Inside the housing of a vibratory feeder, the bare rear panel would pass on the rattle of steel pins. It needs a lining.

- The panel is a flat, painted steel sheet that closes an opening 460 mm wide and 390 mm high.
- Blocks that hold the panel's screws stand along all four edges and reach 20 mm in from the opening's edge.
- Behind the panel 35 mm of depth is free.
- The panel is taken off for service, and the lining must come away with it.
- No loads but its own weight; light vibration at about 52 Hz; oil mist.
- 20 a year, with no tooling budget.

The lining has to damp the sheet and soak up some of the noise, so it must touch the panel over its whole area. A self-adhesive foam sheet does both, and it leaves with the panel without any fastener. Bare open-cell foam would soak up the oil mist too, and then it deadens less and burns more easily. So the sheet has to be a flame-retardant grade with a thin oil-proof film on its face, and its cut edges are closed with tape of such film.

The blocks leave 460 − 40 = 420 mm by 390 − 40 = 350 mm. I make the lining 410 × 340 mm, so there are 5 mm on every side for sticking it on by hand. It is 10 mm thick, well inside the 35 mm that is free.

The corners have a 5 mm radius, since a sharp foam corner is the first place to peel. It is cut by laser straight from the sheet, which needs no die for 20 pieces. How much noise it takes away has to be measured on the machine.

The part in CadQuery (millimetres):

```python
"""Rear lining."""

import cadquery as cq

LINING, LINING_T = (410, 340), 10  # sound-deadening foam

radius = 5

result = (
    cq.Workplane("XY")
    .box(*LINING, LINING_T, centered=(True, True, False))
    .edges("|Z")
    .fillet(radius)
    .translate((0, 0, -LINING_T))
)
```
